At each end of a toy cat's crank, one part has to turn rotation into the stride of a front and a hind leg, with a throw of 4 mm. Distances run outward from the toy's middle plane: the gearbox wall ends at 18.6 mm and the 3 mm square steel shaft at 26 mm; a link ring with a 14.2 mm bore lies from 20.5 to 24.5 mm, and a fork with a slot 14.1 mm wide from 24.8 to 27.4 mm, both of PA6. When a child forces the legs, the fork pushes with up to 40 N and the link with up to 36 N. The part must stay on the shaft without a fastener of its own, and 200,000 are needed a year.

One 14 mm cam serves both link and fork, since they lie side by side and need the same throw. Acetal runs on their PA6 with little wear.

The square socket is 2.94 mm wide for the 3 mm shaft, so the part presses on without play. It is blind: 1 mm of plastic closes it beyond the shaft's end, and with one part at each end the shaft cannot wander out. A 17 mm flange, 1.4 mm thick, lies behind the link ring, so the ring keeps the part from working off.

With 4 mm of throw the cam's rim passes close to the shaft. About 1.3 mm of wall is left at the socket's corners there, so a smaller cam would soon be too thin. The other side would be a thick lump that sinks as it cools; a pocket from the outer face leaves a 1.8 mm rim and an 8 mm core round the socket.

CAD program (FreeCAD, mm):

```python
"""Eccentric. Its throw lies along +y. The blind sockets of the two shut the shaft in, and the link on each flange keeps them on."""

import math
import FreeCAD as App
import Part
from FreeCAD import Vector

THROW = 4  # of the leg eccentrics
DRAFT = 0.6
LEAD = 0.3  # chamfers that lead pins and spigots in
PLAY = 0.2  # of moulded pieces that run in or on each other
WALL = 1.8
SQUARE = (3, 52)  # crank shaft, of bright drawn key steel
ECCENTRIC = 14
ECCENTRIC_Z = (18.9, 20.3, 27.2)  # flange, cam, end


def post(at, d, z0, z1, draft=DRAFT, lead=0.0):
    """A round boss or hole, d across at z0, that narrows toward z1. lead: a chamfer at the boss's tip."""
    height = abs(z1 - z0)
    up = 1 if z1 > z0 else -1
    axis = Vector(0, 0, up)
    radius = lambda h: d / 2 - h * math.tan(math.radians(draft))
    body = Part.makeCone(radius(0), radius(height - lead), height - lead, Vector(*at, z0), axis)
    if lead:
        tip = Part.makeCone(radius(height - lead), radius(height) - lead, lead, Vector(*at, z1 - up * lead), axis)
        body = body.fuse(tip)
    return body


O = (0, 0)

flange, cam, end = ECCENTRIC_Z
pocket = post((0, THROW), ECCENTRIC - 2 * WALL, end, cam + 0.4)
pocket = pocket.cut(post(O, 8, cam, end))

part = Part.makeCylinder((ECCENTRIC + 3) / 2, cam - flange, Vector(0, THROW, flange))
part = part.fuse(post((0, THROW), ECCENTRIC, cam, end, lead=LEAD)).removeSplitter()
part = part.cut(pocket)

side = SQUARE[0] - 0.06
socket = Part.makeBox(side, side, SQUARE[1] / 2 + PLAY - flange, Vector(-side / 2, -side / 2, flange))
part = part.cut(socket)

result = part.removeSplitter()
Part.show(result)
```
